This block joins a rover's arm to its gripper, rigidly. The arm ends in two side plates, 28 mm high and 19 mm apart inside, whose ends lie 5 mm behind the block's front face. Each has screw holes 11 mm behind that face, 8 mm above and below the plates' centre line, and an M3 bolt hole 12 mm behind it on that line. Four M3 bolts enter the front face on a 10.5 mm radius, centred 20 mm above the line: left and right for a 2.5 mm servo bracket, top and bottom for the gripper's 22 mm wide feet. The bracket has a 24.6 x 3.6 mm slot, 1 mm above the line, for locating it. A cable tie, 2.5 x 1 mm, wraps the right plate, looking forward, 14.8 mm behind the face. The jaws, 128 mm ahead, take 15 N sideways. Trainees undo the bolts often. 20 a year.

The block has a tongue between the side plates and a head that rises over them, because three of the four front bolts sit above the plates. That stepped shape, with holes from two directions, is powder printed in PA12 without supports or tooling.

The tongue is 19 mm wide and 27 mm high. It is held by two thread-forming screws from each side and one M3 bolt right through.

A ledge, 24 x 3 mm, stands 5 mm out of the front face. It passes through the bracket's slot and locates the bracket before any bolt is in.

Repeated undoing would wear threads in nylon, so four brass inserts are set with heat in 4 mm holes, 6.5 mm deep. The side knock gives 15 × 0.128 = 1.9 N m. Over half the feet's width, 11 mm, that pulls the two gripper bolts with about 87 N each.

A groove in the tongue's side lets the cable tie pass.

CAD program (CadQuery, mm):

```python
"""Wrist housing: a tongue between the side plates, a head over them, and a ledge that locates the servo bracket.
x runs forward from the arm's tilt axis, with the front face at x = 53.5; y runs to the left, and z up from the plates' centre line."""

from math import cos, radians, sin
import cadquery as cq

M3_CLEAR = 3.4
PILOT_29, INSERT_D = 2.3, 4  # for a thread-forming screw 2.9, and an M3 heat-set insert
PRINT_GAP = 0.3
SIDE_IN = 9.5
SIDE_W = 28
SIDE_NOSE = 48.5
HOUSING_SCREWS, HOUSING_BOLT = [(42.5, -8), (42.5, 8)], (41.5, 0)
WRIST_Z, FLANGE_X, WRIST_BOLT_R = 20, 53.5, 10.5  # the wrist is rigid: a block with four inserts in its face
HOUSING_REAR, HOUSING_HEAD, HOUSING_W, HOUSING_TOP, HOUSING_HUMP, INSERT_DEEP = 38.3, 45.5, 29, 27.5, 4, 6.5
LEDGE_W, LEDGE_T, LEDGE_Z, LEDGE_NOSE = 24, 3, 1, 58.5
TIE_X = 38.7
TIE_W = 2.5
TIE_T = 1


def polar(r, angle, centre=(0, 0)):
    return centre[0] + r * cos(radians(angle)), centre[1] + r * sin(radians(angle))


FLANGE_BOLTS = [polar(WRIST_BOLT_R, a, (0, WRIST_Z)) for a in (0, 180, 90, 270)]  # y, z: the servo bracket's two, then the gripper's

half, under = HOUSING_W / 2, SIDE_W / 2 + 0.2
hump_z = FLANGE_BOLTS[2][1]
side = [(SIDE_IN, 0), (SIDE_IN, under), (half, under), (half, HOUSING_TOP - 3.5), (half - 5, HOUSING_TOP), (HOUSING_HUMP, hump_z)]

tongue = (
    cq.Workplane("YZ", origin=(HOUSING_REAR, 0, 0))
    .rect(2 * SIDE_IN, SIDE_W - 1)
    .extrude(FLANGE_X - HOUSING_REAR)
)
head = (
    cq.Workplane("YZ", origin=(HOUSING_HEAD, 0, 0))
    .polyline(side)
    .threePointArc((0, hump_z + HOUSING_HUMP), (-HOUSING_HUMP, hump_z))
    .polyline([(-y, z) for y, z in side[-2::-1]], includeCurrent=True)
    .close()
    .extrude(FLANGE_X - HOUSING_HEAD)
)
ledge = (
    cq.Workplane("YZ", origin=(SIDE_NOSE + 0.5, 0, LEDGE_Z))
    .rect(LEDGE_W, LEDGE_T)
    .extrude(LEDGE_NOSE - SIDE_NOSE - 0.5)
    .faces(">X")
    .edges()
    .chamfer(0.5)
)
tie = cq.Workplane("XY", origin=(TIE_X, -SIDE_IN, 0)).box(  # way for the tie
    TIE_W + 2 * PRINT_GAP, 2 * (TIE_T + PRINT_GAP), SIDE_W
)

front = cq.Workplane("YZ", origin=(FLANGE_X, 0, 0))
flank = cq.Workplane("XZ", origin=(0, -SIDE_IN, 0))

body = tongue.union(head).union(ledge).cut(tie)
body = body.copyWorkplane(front).pushPoints(FLANGE_BOLTS).hole(INSERT_D, INSERT_DEEP)
body = body.copyWorkplane(flank).pushPoints(HOUSING_SCREWS).hole(PILOT_29)
body = body.copyWorkplane(flank).pushPoints([HOUSING_BOLT]).hole(M3_CLEAR)

result = body
```
